The probe support on a bench stirrer needs its vertical member. Customers' bossheads fit 12 mm rod, so that diameter is fixed.

It stands in a tapped M10 hole in a cast deck. From the deck's surface, the thread runs 14.5 mm down and the drill 17 mm. A 2 mm washer and an M10 nut, 8.4 mm high, lock it from above. A clamp 22 mm tall slides on it, and its centre should be able to go up to 380 mm above the deck.

People will carry the whole instrument by it, which puts 7 N m of bending at the deck. Splashes and ethanol are routine. 5,000 a year.

Bright 304 bar at Ø12 needs no coating that clamps would scratch, so only the ends are turned.

The rod is 450 mm long with 12 mm of it in the deck, so its top is at 438 mm and the clamp's centre can reach 427. The foot stops 2.5 mm short of the end of the hole's thread, so the nut locks it before it can jam there.

The M10 thread section is 26 mm long: 12 mm below the deck, 10.4 mm for washer and nut, and the rest clear, so the shoulder never meets the nut. Its last 3 mm is a relief where the threading tool runs out. That relief is Ø7.9 and the weakest place: 7,000 N mm over 48.4 mm³ is 145 MPa, against about 200 MPa yield. Chamfers at both ends help the thread start and let clamps slide on.

CAD program (OpenSCAD, mm):

```openscad
// Upright.

$fn = 96;

// thread pitch of M10
PITCH = 1.5;
ROD_D = 12;
ROD_L = 450;
ROD_THREAD = 26;

BREAK = 0.5;

// A piece of revolution from its [radius, z] corners.
module turned(profile) {
    rotate_extrude() polygon(profile);
}

// A rod whose threaded end stands on z = 0, with a relief under the shoulder.
function rod_profile(d, length, thread, thread_length, pitch) =
    let (root = thread / 2 - 0.7 * pitch, relief = 2 * pitch)
    [
        [0, 0],
        [root, 0],
        [thread / 2, thread / 2 - root],
        [thread / 2, thread_length - relief],
        [root, thread_length - relief],
        [root, thread_length],
        [d / 2 - BREAK, thread_length],
        [d / 2, thread_length + BREAK],
        [d / 2, length - BREAK],
        [d / 2 - BREAK, length],
        [0, length]
    ];

turned(rod_profile(ROD_D, ROD_L, 10, ROD_THREAD, PITCH));
```
